Carries the front left motor of a 190 g folding quadcopter. Datum: the fold axis at the top of the lower cheek; x outward, y rearward, z up, in mm.
- The arm turns on a vertical 4.4 post between two cheeks 6.9 apart, which reach 6 outboard.
- Open, the arm's front side rests on a wall under the upper cheek, the rotor axis is at (58.5, -40) and the motor's seat at z = 2.7. The arm folds 121.6° rearward, until the motor meets the body's flank at x = -5.6. Beside the folded pod, below z = 5, the body stays inboard of x = -6.3. Nearer the fold axis, from about y = 10 to 26, a raised panel on the flank stands out to x = -3.8.
- Motor: base 16.8 across and 2 thick, three M1.6 threads on a 9 circle; the 18 bell starts 2.6 above the seat. Its plug needs an 8.6 x 2.8 opening.
- Three 0.8 wires run to the body, past the post.
- A spring nose of 2.5 radius presses on the arm from inboard, between z = 3.1 and 6.6, to hold it open and folded.
- A cover with a landing leg closes it from below.
- Loads: 0.9 N thrust, 8 mN·m torque; a 1 m fall brings 1.9 J.
- 60,000 a year.

Between the cheeks there is room for a root only 6.5 mm deep. Beyond them the arm deepens to 11.2 mm. It is an ABS channel, open below, which moulds without side cores and lets the wires be laid in.

The flank's raised panel is only 3.8 mm inboard of the fold axis, so a straight beam 10.4 mm wide, which reaches 5.2 mm to each side, would run into it before the motor met the flank. A kink sets the beam 5.4 mm to one side, and the folded arm lies clear, within 2° of the flank.

The pod's floor is 1.1 mm thick, in a 17 mm recess that centres the motor. In the eye, a groove about 1.1 mm wide takes the wires round the bearing sleeve, below the spring. Two notches, 0.8 and 0.6 mm deep, catch the spring's nose a little past each stop.

The beam's walls are 1.0 mm and the root's 2.6 mm. Thrust hardly loads them, but I estimate that the root breaks at about 15 N at the motor. A 1 m fall on to the arm breaks it: at 15 N the arm has bent by about 5 mm and taken up 0.04 J of the 1.9 J. No root that fits between the cheeks makes up for that, so the arm is a spare part, to be changed after such a fall. Spares are made beyond the 60,000 a year, and sold complete with motor, wires, plug, blades and leg, as the fall may harm these too. Changing it is a job for a workshop, but needs no glue or solder: nose, canopy and chassis are unscrewed, the motor is unplugged and its cable tie cut, and the arm lifts off its post. The new arm's wires get a new tie.

The model, in FreeCAD:

```python
"""Front left arm. The origin lies on the fold axis at the arm's top, 6.7 above the brief's datum; x runs along the open beam, 30 degrees forward of outward, and z up.
It is drawn as the right arm, and mirrored at the end."""

import math

import FreeCAD as App
import Part
from FreeCAD import Vector

WALL = 1.1
THIN = 1.0
DRAFT, PIN_DRAFT = 1.0, 0.6
LEAD_IN = 0.3
FIT = 0.2
SMALL_PILOT = 1.1
SMALL_BOSS = 3.1

SWEEP = 30  # of the open arm from athwartships
LENGTH = 70.7  # pivot to rotor axis, along the arm
OFFSET = 5.4  # and across it
KINK = 10.5
RAMP = (14, 22)  # where the arm deepens
FOLD = 121.6  # until the motor or its pod lies on the flank
ARM_WIDTH = 10.4
ARM_DEPTH = 11.2
ARM_ROOT = 6.5
ARM_EDGE = 1.2
ROOT_WALL = 2.6  # of the arm's root, which breaks at about 15 N at the motor: the arm is a spare part
EYE_R = 5.5
POST = 4.4
SLEEVE = 6.7
WIRE_GAP, WIRE_GAP_TOP, WIRE_GROOVE = (135, 280), -3.7, 4.4  # sector of the eye that the motor wires leave by, and their groove
POD_R = 9.7
POD_TOP = -1.7
POD_FLOOR = -4.0
POD_BLEND = 12
POD_WINDOW, POD_WINDOW_X = (2.8, 8.6), -5.6  # the motor's flat plug passes it
BOW_THICK = 0.5
BOW_R = 2
NOTCHES = (0.8, 0.6)
PAST_STOP = (2, 6)
BASE_R = 8.4
MOTOR_CIRCLE = 9


def tan(angle):
    return math.tan(math.radians(angle))


def polar(radius, angle):
    return radius * math.cos(math.radians(angle)), radius * math.sin(math.radians(angle))


def polygon(points, z):
    """A closed plan (x, y) at height z."""
    corners = [Vector(x, y, z) for x, y in points]
    return Part.makePolygon(corners + corners[:1])


def lengthwise(points):
    """A front profile (x, z), extruded from y = -50 to 50."""
    corners = [Vector(x, -50, z) for x, z in points]
    return Part.Face(Part.makePolygon(corners + corners[:1])).extrude(Vector(0, 100, 0))


def peg(root, tip, d, draft=PIN_DRAFT):
    """A boss or core pin: d across at its tip, thicker toward its root."""
    way = Vector(*tip) - Vector(*root)
    return Part.makeCone(d / 2 + way.Length * tan(draft), d / 2, way.Length, Vector(*root), way)


ROOT_ANGLE = math.degrees(math.atan2(OFFSET, KINK))


def arm_edge(side, end):
    """One edge of the arm's plan, side millimetres off its middle: at the eye, the kink and the end."""
    return [polar(side, ROOT_ANGLE + 90), (KINK - side * tan(ROOT_ANGLE / 2), OFFSET + side), (end, OFFSET + side)]


def arm_plan(inset, z):
    """The outline of beam and pod, with the blends between them"""
    half, pod, blend = ARM_WIDTH / 2 - inset, POD_R - inset, POD_BLEND + inset
    turn = math.degrees(math.asin((half + blend) / (pod + blend)))
    end = LENGTH - polar(pod + blend, turn)[0]

    def blend_points(side):
        """From the beam to the pod"""
        points = []
        for angle in (90, (90 + turn) / 2, turn):
            x, y = polar(blend, angle)
            points.append(Vector(end + x, OFFSET + side * (half + blend - y), z))
        return points

    right, left = blend_points(-1), blend_points(1)
    beam = [Vector(x, y, z) for x, y in arm_edge(half, end)[::-1] + arm_edge(-half, end)]
    arcs = [
        Part.Arc(*right),
        Part.Arc(right[-1], Vector(LENGTH + pod, OFFSET, z), left[-1]),
        Part.Arc(*left[::-1]),
    ]
    return Part.Wire(Part.makePolygon(beam).Edges + [arc.toShape() for arc in arcs])


def channel_plan(inset):
    """The channel in the arm, which narrows between the thick walls of the root"""
    sides = []
    for side in (-1, 1):
        narrow, wide = (side * (ARM_WIDTH / 2 - wall - inset) for wall in (ROOT_WALL, THIN))
        sides.append(arm_edge(narrow, RAMP[1] - 3) + [(x, OFFSET + wide) for x in (RAMP[1], LENGTH)])
    return sides[0] + sides[1][::-1]


def under_arm():
    """All that lies below the arm's lower edge"""
    return lengthwise([(-40, -ARM_ROOT), (RAMP[0], -ARM_ROOT), (RAMP[1], -ARM_DEPTH), (LENGTH + 40, -ARM_DEPTH),
                       (LENGTH + 40, -70), (-40, -70)])


COVER_SCREWS = [(RAMP[1] + 4, OFFSET - 1), (LENGTH - 15, OFFSET - 1)]
COVER_SEAT = -ARM_DEPTH + 1.3
MOTOR_SCREWS = [polar(MOTOR_CIRCLE / 2, angle) for angle in (0, 120, 240)]

motor = (LENGTH, OFFSET)
nose = LENGTH - POD_R
rise = ARM_DEPTH * tan(DRAFT)


def arm_body():
    """Eye, beam and pod as a solid"""
    body = Part.makeLoft([arm_plan(0, -ARM_DEPTH), arm_plan(rise, 0)], True, True)
    edges = [e for e in body.Edges if e.CenterOfMass.z > -0.01 and e.CenterOfMass.x > 1]
    body = body.makeFillet(ARM_EDGE, edges)
    body = body.cut(lengthwise([(nose - 4, 1), (nose - 4, 0), (nose + 0.5, POD_TOP), (nose + 20, POD_TOP), (nose + 20, 1)]))
    return body.fuse(peg((0, 0, -ARM_DEPTH), (0, 0, 0), 2 * EYE_R)).removeSplitter()


def arm_channel():
    """The channel inside beam and pod"""
    low, floor = -ARM_DEPTH - THIN, POD_FLOOR - WALL
    channel = Part.makeLoft([polygon(channel_plan(0), low), polygon(channel_plan(rise), -THIN)], True, True)
    channel = channel.cut(lengthwise([(nose - 4 - THIN, 1 - THIN), (nose - 4 - THIN, -THIN), (nose + 0.5 - THIN, POD_TOP - THIN),
                                      (nose + 0.6 - THIN, floor - 0.01), (nose + 20, floor - 0.01), (nose + 20, 1)]))
    return channel.fuse(peg((*motor, low), (*motor, floor), 2 * (POD_R - THIN - rise), DRAFT)).removeSplitter()


def eye_sector(first, last):
    """A drafted wedge under the eye's solid top."""
    plans = []
    for z, more in ((WIRE_GAP_TOP, 0), (-ARM_ROOT - 1, DRAFT)):
        rim = [polar(9, first - more + (last - first + 2 * more) * k / 4) for k in range(5)]
        plans.append(polygon([(0, 0)] + rim, z))
    return Part.makeLoft(plans, True, True)


def wire_way():
    """The groove round the sleeve, and the gap in the eye's wall that the motor wires leave by"""
    first, last = (angle - SWEEP for angle in WIRE_GAP)
    # both cones are turned to keep their seams out of the groove
    groove = peg((0, 0, -ARM_ROOT - 1), (0, 0, WIRE_GAP_TOP), 2 * WIRE_GROOVE).rotated(Vector(0, 0, 0), Vector(0, 0, 1), -70)
    sleeve = peg((0, 0, 0), (0, 0, -ARM_ROOT - 2), SLEEVE - 0.05).rotated(Vector(0, 0, 0), Vector(0, 0, 1), 110)
    way = groove.common(eye_sector(ROOT_ANGLE - 50, first + 10))
    way = way.fuse(eye_sector(first, last)).removeSplitter()
    return way.cut(sleeve)


def sleeve_bore():
    return peg((0, 0, 0.5), (0, 0, -ARM_ROOT), POST + FIT, 0.5)


arm = arm_body().cut(arm_channel()).cut(under_arm())
arm = arm.cut(peg((*motor, POD_TOP + 0.5), (*motor, POD_FLOOR), 2 * BASE_R + FIT, DRAFT))

# motor screws, shaft and wire openings
depth = WALL + 0.3
bottom = Vector(*motor, POD_FLOOR - depth)
arm = arm.cut(Part.makeCylinder(2, depth, bottom))
for x, y in MOTOR_SCREWS:
    arm = arm.cut(Part.makeCylinder(0.9, depth, bottom + Vector(x, y, 0)))
window = Part.makeBox(*POD_WINDOW, depth, bottom + Vector(POD_WINDOW_X - POD_WINDOW[0] / 2, -POD_WINDOW[1] / 2, 0))
window = window.makeFillet(0.8, [e for e in window.Edges if e.BoundBox.ZLength > depth / 2])
arm = arm.cut(window)

# bosses for the cover
for x, y in COVER_SCREWS:
    arm = arm.fuse(peg((x, y, -THIN / 2), (x, y, COVER_SEAT + THIN), SMALL_BOSS)).removeSplitter()
    arm = arm.cut(Part.makeCylinder(SMALL_PILOT / 2, ARM_DEPTH - THIN - 0.5, Vector(x, y, -ARM_DEPTH)))

# bearing sleeve, wire way and the two detent notches
arm = arm.fuse(peg((0, 0, -THIN / 2), (0, 0, -ARM_ROOT), 2 * WIRE_GROOVE - 0.6)).removeSplitter()
for tool in (sleeve_bore(), peg((0, 0, 0), (0, 0, -LEAD_IN - 0.1), POST + FIT, 45), wire_way()):
    arm = arm.cut(tool)
bow = BOW_R + BOW_THICK
for depth, angle in zip(NOTCHES, (180 - PAST_STOP[0], 180 + FOLD + PAST_STOP[1])):
    at = polar(EYE_R - depth + bow, angle - SWEEP)
    arm = arm.cut(peg((*at, 0.5), (*at, WIRE_GAP_TOP - FIT), 2 * bow, 0.5))

result = arm.removeSplitter().mirror(Vector(0, 0, 0), Vector(0, 1, 0))
Part.show(result)
```
